Two side plates, one on each side, carry a drone's retracting leg under its boom. Take as datum the point on the boom's axis at the first clamp; the second is 50 mm further out. Each clamp has an M3 thread 24 mm down and a 3 mm dowel 18.5 mm down. The leg turns on a pin with 6 mm ends, 1.8 mm long, 21 mm out and 57 mm down, which loads each plate with 600 N in a hard landing. A nut with 4.8 mm pin ends drives the leg. It travels from 13.4 to 43.4 mm out, 41 mm down, and must neither turn nor run past its ends. On one side, two limit switches with M2 screws 6.5 mm apart, one above the other, centred 5.8 and 51 mm out and 39.5 and 42.5 mm down, need a little adjustment. Six thin wires are tied to that plate. Yearly need: 300.

Everything here lies in one plane, so a flat plate does the work of several brackets. I rout it from 2 mm phenolic laminate, 72 mm long and 64 mm high, and use the same plate on both sides, though only one carries switches.

The long slot is 5.4 mm wide for the nut's 4.8 mm ends. It keeps the nut from turning, and its ends are the stops. Four short slots, 3.8 x 2.3 mm, let the switches be shifted to trip just before those stops. A 30 x 9 mm window leaves a strip 5.5 mm high above it, and the wires are tied to that strip.

The leg pin's hole is a hard spot: the pin's ends stop just short of the plate's outer face, and 600 N on 6 x 1.8 mm is 56 MPa of bearing pressure. The first clamp's dowel hole is harder still. The pin sits 21 mm out from it and 29 mm short of the second, so without help from the screws' grip it takes 600 x 29 / 50 = 348 N of a vertical load, and on 3 x 2 mm that is 58 MPa. I keep about 7 mm of laminate beside the pin's hole, and would check it and the dowel holes for wear after hard landings.

The model, in OpenSCAD:

```openscad
// Gear plate. x runs outward along the boom and y up; the datum, on the boom's axis at the first clamp, lies at x = 175, y = 0.

$fn = 96;

M3_CLEAR = 3.4;
PLATE_T = 2;
GEAR_AT = [175, 225];
GEAR_SIDE_Z = -24;
DOWEL_D = 3;
DOWEL_Z = -18.5;
GEAR_PLATE = [[168, -8], [232, -8], [240, -40], [240, -59], [223, -61], [217, -52], [208, -52], [202, -72], [180, -72], [168, -44]];
GEAR_PLATE_R = 4;
GEAR_WINDOW = [200, -18, 30, 9];  // place, length, width
LEG_X = 196;
LEG_Z = -57;
LEG_SWING = 65;
// from the leg's pivot to the nut's line, and to the slot in the leg's lever that the nut slides in;
// that slot's slope with the leg down, at which it locks itself
LEVER = 16;
LEVER_OFFSET = 11;
WEDGE = 12;
LEG_PIN_END = 6;
TRUNNION_PIN = 4.8;
GUIDE_W = 5.4;
SWITCH_PUSH = 0.7;
SWITCH_SLOT = [3.8, 2.3];
SWITCH_PITCH = 6.5;  // between the mounting holes
SWITCH_PX = -1.5;  // plunger from the switch's middle, along the switch, which stands upright on the plate
SWITCH_FREE = 5.9;  // from the holes to the plunger's tip at rest, across the switch
LEAD_Z = LEG_Z + LEVER;

// the nut's place, for an angle of the lever's slot
function nut_x(a) = LEG_X + (LEVER * cos(a) - LEVER_OFFSET) / sin(a);

NUT_X = nut_x(WEDGE + LEG_SWING);  // leg up
NUT_DOWN = nut_x(WEDGE);  // leg down
STROKE = NUT_DOWN - NUT_X;
SWITCH_BACK = TRUNNION_PIN / 2 + SWITCH_FREE - SWITCH_PUSH;
SWITCHES = [[NUT_X - SWITCH_BACK, 1], [NUT_DOWN + SWITCH_BACK, -1]];  // up and down: place, and the way its plunger points
BOTH = [1, -1];

// length is overall, along x
module slot(length, width) {
    hull()
        for (s = BOTH)
            translate([s * (length - width) / 2, 0])
                circle(d = width);
}

// all corners rounded, inner and outer
module outline() {
    offset(r = GEAR_PLATE_R)
        offset(r = -2 * GEAR_PLATE_R)
            offset(delta = GEAR_PLATE_R)
                polygon(GEAR_PLATE);
}

linear_extrude(height = PLATE_T)
    difference() {
        outline();

        // it keeps the nut from turning, and its ends stop it
        translate([NUT_X + STROKE / 2, LEAD_Z])
            slot(STROKE + TRUNNION_PIN, GUIDE_W);

        translate([GEAR_WINDOW[0], GEAR_WINDOW[1]])
            slot(GEAR_WINDOW[2], GEAR_WINDOW[3]);

        // switch screws
        for (sw = SWITCHES, s = BOTH)
            translate([sw[0], LEAD_Z - sw[1] * SWITCH_PX + s * SWITCH_PITCH / 2])
                slot(SWITCH_SLOT[0], SWITCH_SLOT[1]);

        // screws and dowels
        for (x = GEAR_AT) {
            translate([x, GEAR_SIDE_Z])
                circle(d = M3_CLEAR);
            translate([x, DOWEL_Z])
                circle(d = DOWEL_D);
        }

        // leg's pivot
        translate([LEG_X, LEG_Z])
            circle(d = LEG_PIN_END);
    }
```
